Two of these beams join the left and right arm joints of a 50 kg spraying drone, one at each end of its frame. 2,400 are needed a year.

- Datum: middle of the face that lies against the joints; x across, z up.
- Each joint has a flange, tapped M6 at x ±77 and ±107, z ±16, and bored for 8 mm spring pins at the same x, z 0. Button heads are 10.5 mm across; screws come from behind the face.
- Rotor thrust bends each end upward with 143 N m. The pins bear it, 4.75 kN each.
- On the rear beam, four cable plugs, together 54 × 21 mm, pass through the middle of the face. A power module is screwed to it with M3 at x ±63, z ±14.
- A battery socket rests at z 25.4, with M4 screws at x ±20, 12.7 mm behind the face.
- Room: 33 mm behind the face, 28 mm below the datum.
- It gets hosed down.

The beam needs bending strength, a flat face for the joints and a way through for cables. Standard 6063-T6 box section, 25.4 × 50.8 × 3.175 mm, gives all three with sawing, drilling and one milled slot, and its top lands at the socket's height. It is 230 mm long, which leaves 8 mm beyond the outer holes' centres.

At the bolt holes the section modulus is about 4,230 mm³, so 143 N m gives 34 MPa. The pins decide the wall: 4.75 kN on 8 × 3.175 mm is 187 MPa. In T6 the holes take about 270 MPa before they stretch; in T5 or T52 only about 175, so the order must name T6.

The rear wall has 11.5 mm holes that let the screw heads through, so each screw clamps only the front wall to its flange and can't crush the box. A 70 × 28 mm slot passes the plugs and leaves room for an edge guard. It lies at mid-height, where it costs little strength. Module and socket holes are tapped straight into the wall. Both ends of the frame take the same beam, so the front one carries these holes unused. Anodising protects it from washing.

CAD program (CadQuery, mm):

```python
"""Crossbeam. The origin is the middle of the beam; the face that lies against the joints is at y = +12.7."""

import cadquery as cq

LEFT = 1
RIGHT = -1
SIDES = (LEFT, RIGHT)
CLEAR = {3: 3.4, 4: 4.5, 5: 5.5, 6: 6.6, 8: 9}
ROOT_X = 167
CROSS_BOLTS_X = (-60, -90)
CROSS_BOLT_Z = 16
SHEAR_PIN = (8, 16)
BEAM_W, BEAM_H, BEAM_WALL, BEAM_R = 25.4, 50.8, 3.175, 2
CROSSBEAM_LENGTH = 230
CABLE_SLOT, POWER_EAR, HEAD_WAY = (70, 28), (63, 14), 11.5
SOCKET_EAR = 20


def four(x, y):
    return [(i * x, j * y) for j in (1, -1) for i in (1, -1)]


def mirrored(points):
    return [(side * x, *rest) for side in SIDES for x, *rest in points]


CROSS_BOLTS = [p for x in CROSS_BOLTS_X for p in four(ROOT_X + x, CROSS_BOLT_Z)]
CROSS_PINS = mirrored([(ROOT_X + x, 0) for x in CROSS_BOLTS_X])


bore = cq.Workplane("XY").box(CROSSBEAM_LENGTH, BEAM_W - 2 * BEAM_WALL, BEAM_H - 2 * BEAM_WALL)
head_ways = cq.Workplane("XZ").pushPoints(CROSS_BOLTS).circle(HEAD_WAY / 2).extrude(BEAM_W)
joint_face_holes = (
    cq.Workplane("XZ")
    .slot2D(*CABLE_SLOT)
    .pushPoints(CROSS_BOLTS)
    .circle(CLEAR[6] / 2)
    .pushPoints(CROSS_PINS)
    .circle(SHEAR_PIN[0] / 2)
    .pushPoints(four(*POWER_EAR))
    .circle(3 / 2)
    .extrude(-BEAM_W)
)
# for the battery socket
socket_holes = cq.Workplane("XY").pushPoints(mirrored([(SOCKET_EAR, 0)])).circle(4 / 2).extrude(BEAM_H)

beam = (
    cq.Workplane("XY")
    .box(CROSSBEAM_LENGTH, BEAM_W, BEAM_H)
    .edges("|X")
    .fillet(BEAM_R)
    .cut(bore)
    .cut(head_ways)
    .cut(joint_face_holes)
    .cut(socket_holes)
)

result = beam
```
